This part closes the front of a 25 mm bore air cylinder and carries it in the user's bracket. Distances run from the mounting shoulder.
- Forward: a 22 mm long nose, threaded M22 x 1.5.
- Backward: a stainless tube, 25 mm inside and 26.5 mm outside, whose straight end comes to 17.5 mm. The joint is permanent and airtight. The piston's bumper strikes at 21.5 mm; its 16 mm ring reaches 3 mm further in, and 1.5 mm more in a blow.
- Through it: a hexagonal rod of 10 mm across flats, one flat toward the port.
- From the nose tip inward: retaining ring 17 x 1, washer 16.8 x 1, seal for a 16 mm bore (5 mm long), guide 15.05 mm across and 12 mm long.
- One G1/8 port, at least 7.4 mm of thread, 8 mm stud.
- Load: 736 N at proof, blows up to 3 kN.
- Damp halls, neighbours at 42 mm pitch, 20,000 a year.

Nearly everything here lies round one axis, so I turn it from both ends out of 6061-T6 profile, mill the port and anodise it against damp. The block is 15 mm long and 30 mm across flats, with corners turned to 33.5 mm, well inside the pitch.

The nose steps down from 17 to 16 to 15 mm, so ring, washer, seal and guide all enter from the front. Behind the guide a 13 mm passage carries air round the rod. The port, 8 mm from the shoulder, breaks into it with 8.5 mm of thread, and the stud stays 2 mm off the rod's flat.

A groove with a 23 mm floor and a 45 degree flank takes the tube's end, rolled inward, and a lip of the collar is swaged down over it. The spigot has a recess of 17 x 4.5 mm, just deep enough for the bumper's ring in a blow.

CAD program (CadQuery, mm):

```python
"""Rod cover."""

import math
import cadquery as cq

BORE = 25  # H8
EDGE = 0.3  # broken edges and small lead-ins
TUBE_WALL = 0.75
TUBE_D = BORE + 2 * TUBE_WALL
TUBE_TIP = 0.5  # the rolled end lies this wide on its groove's floor
COVER_FLATS = 30
COVER_D = 33.5  # over the turned corners
COVER_LENGTH = 15
COLLAR_END = 17
CRIMP_AT = 17.5  # the groove's wall; the straight tube butts here
CRIMP_FLOOR_D, CRIMP_FLOOR = 23, 0.8  # its flat floor; a 45 degree flank follows
FLANK_AT = CRIMP_AT + CRIMP_FLOOR
CRIMP_END = FLANK_AT + (BORE - CRIMP_FLOOR_D) / 2
CLINCH_NOTCH_D, CLINCH_CREST_AT = 25, 18.3  # the roller's track runs from the collar's end up to the lip's crest
CLINCH_GRIP = (23.8, 25.6)  # the lip bears on the tube between these diameters; a ring of sealant stays shut in below it
SPIGOT_END = 21.5
SPIGOT_PLAY = 0.04  # h7; it only pilots the tube, with 0.03 to 0.08 of play once anodised, which the sealant fills
SPIGOT_D = BORE - SPIGOT_PLAY
SPIGOT_LEAD = 0.6  # length of its lead-in
RECESS_D, RECESS_DEPTH = 17, 4.5  # takes the bumper's hub and ring, also with the bumper squeezed by an impact
THROAT_D, THROAT_DEPTH = 15.5, 6  # leads the air round that ring
PORT_AT = 8
PORT_D = 9.728
PORT_SINK_D = 9.9  # ISO 1179-1 G1/8 mouth, 9.8 to 10: the fitting's sealing ring lies on the flat outside it
DIMPLE_D, DIMPLE_WALL = 3.2, 0.5  # drilled just past the point
DRILL_POINT = 140
MOUNT_D = 22
MOUNT_LENGTH = 22
MOUNT_CHAMFER = 1
MOUTH_D = 17
NOSE_RING_GROOVE_D, NOSE_RING_SLOT = 17.8, 1.1  # groove for a 17 x 1 bore ring, as DIN 472
NOSE_RING_DEPTH = 1.5
WASHER_DEPTH = NOSE_RING_DEPTH + NOSE_RING_SLOT
WASHER_T = 1
SEAL_DEPTH = WASHER_DEPTH + WASHER_T
SEAL_BORE = 16
GUIDE_DEPTH = 9
GUIDE_SEAT, GUIDE_LENGTH = 15, 12
PASSAGE_D = 13  # air flows round the rod here


def tan(degrees):
    return math.tan(math.radians(degrees))


def on_rolled_end(d):
    """The point of that diameter on the outside of the tube's rolled end, measured from the cover's shoulder."""
    tip, knee = FLANK_AT - TUBE_TIP, CRIMP_END - TUBE_WALL * tan(45 / 2)
    return d, tip + (knee - tip) * (d - CRIMP_FLOOR_D) / (TUBE_D - CRIMP_FLOOR_D)


def block_outline():
    """A cover's turned corners, from the shoulder to the collar."""
    return [(COVER_D - 2 * EDGE, 0), (COVER_D, EDGE), (COVER_D, COVER_LENGTH - EDGE), (COVER_D - 2 * EDGE, COVER_LENGTH), (TUBE_D, COVER_LENGTH)]


def clinch_outline():
    """The collar's end and its lip, as swaged down on the tube."""
    inner_d, outer_d = CLINCH_GRIP
    return [
        (TUBE_D, COLLAR_END), (CLINCH_NOTCH_D, COLLAR_END), (TUBE_D, CLINCH_CREST_AT),
        on_rolled_end(outer_d), on_rolled_end(inner_d), (inner_d, CRIMP_AT),
    ]


def spigot_outline():
    """Crimp groove and spigot of a cover, from the groove's wall to the spigot's face."""
    return [
        (CRIMP_FLOOR_D, CRIMP_AT), (CRIMP_FLOOR_D, FLANK_AT), (SPIGOT_D, CRIMP_END - SPIGOT_PLAY / 2),
        (SPIGOT_D, SPIGOT_END - SPIGOT_LEAD), (SPIGOT_D - 2 * EDGE, SPIGOT_END),
    ]


def recess_outline(bore_d):
    """The stepped recess in a spigot, from its mouth down to the bore."""
    return [
        (RECESS_D + 2 * EDGE, SPIGOT_END), (RECESS_D, SPIGOT_END - EDGE), (RECESS_D, SPIGOT_END - RECESS_DEPTH),
        (THROAT_D, SPIGOT_END - RECESS_DEPTH), (THROAT_D, SPIGOT_END - THROAT_DEPTH),
        (bore_d, SPIGOT_END - THROAT_DEPTH - (THROAT_D - bore_d) / 2),
    ]


def nose_outline():
    """Mouth, seal bore and guide seat, from the nose's tip to the air passage."""
    tip = -MOUNT_LENGTH
    seat_end = tip + GUIDE_DEPTH + GUIDE_LENGTH
    return [
        (MOUTH_D + 2 * EDGE, tip), (MOUTH_D, tip + EDGE), (MOUTH_D, tip + SEAL_DEPTH),
        (SEAL_BORE + EDGE, tip + SEAL_DEPTH), (SEAL_BORE, tip + SEAL_DEPTH + 2 * EDGE), (SEAL_BORE, tip + GUIDE_DEPTH),
        (GUIDE_SEAT, tip + GUIDE_DEPTH + (SEAL_BORE - GUIDE_SEAT)), (GUIDE_SEAT, seat_end), (PASSAGE_D, seat_end),
    ]


boss = [(MOUNT_D - 2 * MOUNT_CHAMFER, -MOUNT_LENGTH), (MOUNT_D, MOUNT_CHAMFER - MOUNT_LENGTH), (MOUNT_D, 0)]
outline = [
    *boss, *block_outline(), *clinch_outline(), *spigot_outline(),
    *recess_outline(PASSAGE_D), *reversed(nose_outline()),
]

ring_groove = (
    cq.Workplane("XY", origin=(0, 0, NOSE_RING_DEPTH - MOUNT_LENGTH))
    .circle(NOSE_RING_GROOVE_D / 2)
    .extrude(NOSE_RING_SLOT)
)

dimple_point = DIMPLE_D / 2 / tan(DRILL_POINT / 2)
dimple = (
    cq.Workplane("XY", origin=(COVER_FLATS / 2, 0, PORT_AT))
    .polyline([(0, 0), (0, DIMPLE_D / 2), (-DIMPLE_WALL, DIMPLE_D / 2), (-DIMPLE_WALL - dimple_point, 0)])
    .close()
    .revolve(360, (0, 0, 0), (1, 0, 0))
)

cover = (
    cq.Workplane("XZ")
    .polyline([(d / 2, z) for d, z in outline])
    .close()
    .revolve(360, (0, 0, 0), (0, 1, 0))
    .intersect(cq.Workplane("XY").box(COVER_FLATS, COVER_FLATS, 2 * COVER_FLATS))
    .cut(ring_groove)
    .cut(dimple)
    .copyWorkplane(cq.Workplane("ZX", origin=(0, COVER_FLATS / 2, PORT_AT)))
    .pushPoints([(0, 0)])
    .cskHole(PORT_D, PORT_SINK_D, 90, depth=COVER_FLATS / 2)
)

result = cover
```
